We need an adapter, 600 a year, that hangs a 400 W servo motor under a reducer seat, so that motor and rotor can be drawn out downward together.

Take the seat's flat underside as z = 0 and its bore as the axis. The bore is Ø64 H7. Round it are four M4 threads on Ø75, 12.5 mm deep, at 22.5° from the motor's flats. The adapter must pass a Ø87 hole in the base.

The motor has a 60 mm square body, a flange 8 mm thick, a pilot Ø50 × 3 and four holes for M5 × 16 screws on Ø70, at its corners. Its shaft carries a hub of Ø30 up through the middle. On the hub, from z = 19 up, sits the reducer's wave generator of Ø62.8, which must come out with the rotor through the seat's bore.

The motor weighs 1.4 kg and reacts with about 2 N m. Its pilot must lie within 0.04 mm of the seat's bore. The space above holds grease, which must not get past either joint.

Concentricity decides the process: spigot and motor bore are turned from 6061-T6 bar, then the holes are drilled.

A spigot of Ø63.98, 7 mm high, centres the flange in the seat. An O-ring groove runs round it and still leaves 5.8 mm of wall to the Ø50 bore. A second groove, in the lower face, seals the motor.

The plate is 9 mm thick. An M5 × 16 screw through the motor's 8 mm flange then finds 8 mm of thread and does not come out above.

The outside is Ø84, so it passes the base's hole with 1.5 mm all round. The four M4 holes stand at 22.5° to the motor's flats, where the screw heads clear its body by about 1 mm. They can be undone with the motor in place. The adapter must come out with the motor, as the wave generator does not pass its Ø50 bore.

The part in build123d (millimetres):

```python
"""Motor flange, spigot up. Here z = 0 is the lower face, against the motor; the seat's underside is at z = 9."""

import math
from collections import namedtuple
from build123d import *

CLEAR = {3: 3.4, 4: 4.5, 5: 5.5, 6: 6.6}
PILOT_PLAY = 0.02
LEAD_IN = 0.5
GROOVE_WIDTH = 2
GROOVE_DEPTH = 1.15
MOTOR_SEAL = 53
Gear = namedtuple("Gear", "ring spline cup length step recess ring_circle ring_start spline_circle screw spline_seal ring_seal")
GEAR_25 = Gear(110, 85, 64, 34, 12, 86, 102, 15, 77, 4, 66, 89)
Motor = namedtuple("Motor", "side corner flange pilot spigot circle screw shaft reach stator magnet encoder")
MOTOR_400 = Motor(60, 80, 8, 50, 3, 70, 5, 14, 30, 85, 32, 22)
SEAT_BORE = GEAR_25.cup
FLANGE_D = 84
FLANGE_T = 9
FLANGE_CIRCLE = 75
FLANGE_SPIGOT = 7
FLANGE_SEAL_Z = 12.5
UP = (Align.CENTER, Align.CENTER, Align.MIN)
CENTRE = [(0, 0)]


def polar(r, angle, centre=(0, 0)):
    return centre[0] + r * math.cos(math.radians(angle)), centre[1] + r * math.sin(math.radians(angle))


def bolt_circle(d, count, start=0, centre=(0, 0)):
    return [polar(d / 2, start + 360 * k / count, centre) for k in range(count)]


def rod(d, z0, z1, at=CENTRE, mode=Mode.ADD):
    with Locations(*[(x, y, min(z0, z1)) for x, y in at]):
        Cylinder(d / 2, abs(z1 - z0), align=UP, mode=mode)


def hole(d, z0, z1, at=CENTRE):
    rod(d, z0, z1, at, Mode.SUBTRACT)


def lead_in(d, z, way, at=CENTRE):
    """Chamfers the mouth of a bore that runs from z up (1) or down (-1)."""
    with Locations(*[Pos(x, y, z) * Rot(90 - 90 * way, 0, 0) for x, y in at]):
        Cone(d / 2 + LEAD_IN, d / 2, LEAD_IN, align=UP, mode=Mode.SUBTRACT)


def annulus(inner, outer, z0, z1, centre=(0, 0), mode=Mode.SUBTRACT):
    with BuildSketch(Plane.XY.offset(min(z0, z1))) as ring:
        with Locations(centre):
            Circle(outer / 2)
            Circle(inner / 2, mode=Mode.SUBTRACT)
    extrude(ring.sketch, abs(z1 - z0), mode=mode)


def seal_groove(bore, z, way, centre=(0, 0)):
    annulus(bore - 0.2, bore - 0.2 + 2 * GROOVE_WIDTH, z, z + way * GROOVE_DEPTH, centre)


LARGE_MOTOR_SCREWS = bolt_circle(MOTOR_400.circle, 4, 45)
FLANGE_SCREWS = bolt_circle(FLANGE_CIRCLE, 4, 22.5)
FLANGE_FIT, FLANGE_TOP, FLANGE_GROOVE = SEAT_BORE - PILOT_PLAY, FLANGE_T + FLANGE_SPIGOT, SEAT_BORE - 2 * GROOVE_DEPTH

with BuildPart() as flange:
    rod(FLANGE_D, 0, FLANGE_T)
    rod(FLANGE_FIT, FLANGE_T, FLANGE_TOP)
    chamfer(flange.edges().sort_by(Axis.Z)[-1], LEAD_IN)
    annulus(FLANGE_GROOVE, FLANGE_D, FLANGE_SEAL_Z - GROOVE_WIDTH / 2, FLANGE_SEAL_Z + GROOVE_WIDTH / 2)
    hole(MOTOR_400.pilot, 0, FLANGE_TOP)
    lead_in(MOTOR_400.pilot, 0, 1)
    seal_groove(MOTOR_SEAL, 0, 1)
    hole(5, 0, FLANGE_T, LARGE_MOTOR_SCREWS)
    hole(CLEAR[4], 0, FLANGE_T, FLANGE_SCREWS)

result = flange.part
```
